A pneumatic cylinder on a vacuum valve needs its outer end closed, and its piston stopped at the end of the opening stroke. Depth counts from the housing's end face, inward.

- Housing: aluminium, 67 mm round with two flats 50.3 mm apart; bore 40 mm with a short lead-in. A third flat, square to them and 32.5 mm from the axis, carries a solenoid valve. Its coil reaches 1.5 mm past the end face, 34.5 mm from the axis.
- The piston's rear face must stop at depth 12.5 mm. That face has a 10 mm screw recess in its middle.
- A 2 mm air hole enters the bore at depth 5.2 mm. It must stay open, also with the piston at its stop.
- Four M4 rods at ±16.5 mm along the flats and ±19.5 mm across them. Their nuts have heads 8 mm wide and 3 mm high, on 5.5 mm sleeves, and shouldn't stand out.
- Air up to 6.9 bar, 867 N on the lid; the piston strikes with up to 790 N.
- It comes off for service.

One turned piece of 6061-T6 does both jobs, closing and stopping, and anodising protects the face that the piston meets.

The plate is 6.5 mm thick and takes the housing's outline, except at the third flat: there it stays round, stands out by 1 mm and clears the coil by 1 mm. A 39.9 mm spigot centres it and carries a groove 2 mm wide and 37.7 mm across. In the 40 mm bore that squeezes a 1.5 mm O-ring by 23%.

The spigot ends at 4.2 mm, exactly where the air hole begins. A boss of only 20 mm goes on to 12.5 mm and stops the piston. Air enters the ring-shaped room round it and can push the piston back. Outside the screw recess the boss still bears on 236 mm², so 790 N gives 3.3 MPa.

Each nut's head sinks into a counterbore 8.5 mm wide and 3 mm deep, flush with the outside.

The part in CadQuery (millimetres):

```python
"""Cylinder lid. The boss inside is the piston's stop when the valve is open.
z = 0 is the housing's end face, and z points outward, so depths are negative."""

import cadquery as cq

EDGE = 0.4
FLANGE_H = 50.3
HOUSING_D = 67
HOUSING_END = 154.5
LID_T = 6.5
STROKE = 24
PISTON_X = 102
PISTON_T = 16
LID_SPIGOT, LID_SPIGOT_D, LID_GROOVE_D, LID_GROOVE_W, LID_BOSS_D = 4.2, 39.9, 37.7, 2, 20
LID_BOSS = HOUSING_END - (PISTON_X + PISTON_T + STROKE)
TIES = [(i * 16.5, j * 19.5) for j in (-1, 1) for i in (-1, 1)]
TIE_NUT_HEAD, TIE_NUT_SLEEVE, TIE_NUT_PLAY = (8, 3), (5.5, 10), 0.5
TIE_CBORE, TIE_NUT_HOLE = (TIE_NUT_HEAD[0] + TIE_NUT_PLAY, TIE_NUT_HEAD[1]), TIE_NUT_SLEEVE[0] + TIE_NUT_PLAY


def turned(*corners):
    """A solid of revolution about z, from (diameter, z) corners."""
    return (
        cq.Workplane("XZ")
        .polyline([(d / 2, z) for d, z in corners])
        .close()
        .revolve(360, (0, 0, 0), (0, 1, 0))
    )


groove = (LID_GROOVE_W - LID_SPIGOT) / 2, (-LID_GROOVE_W - LID_SPIGOT) / 2
result = (
    turned((0, LID_T), (HOUSING_D - 2 * EDGE, LID_T), (HOUSING_D, LID_T - EDGE), (HOUSING_D, 0), (LID_SPIGOT_D, 0),
           (LID_SPIGOT_D, groove[0]), (LID_GROOVE_D, groove[0]), (LID_GROOVE_D, groove[1]), (LID_SPIGOT_D, groove[1]),
           (LID_SPIGOT_D, -LID_SPIGOT), (LID_BOSS_D, -LID_SPIGOT), (LID_BOSS_D, -LID_BOSS), (0, -LID_BOSS))
    .intersect(cq.Workplane("XY").box(2 * HOUSING_D, FLANGE_H, HOUSING_D))
    .copyWorkplane(cq.Workplane("XY", origin=(0, 0, LID_T)))
    .pushPoints(TIES)
    .cboreHole(TIE_NUT_HOLE, TIE_CBORE[0], TIE_CBORE[1])
)
```
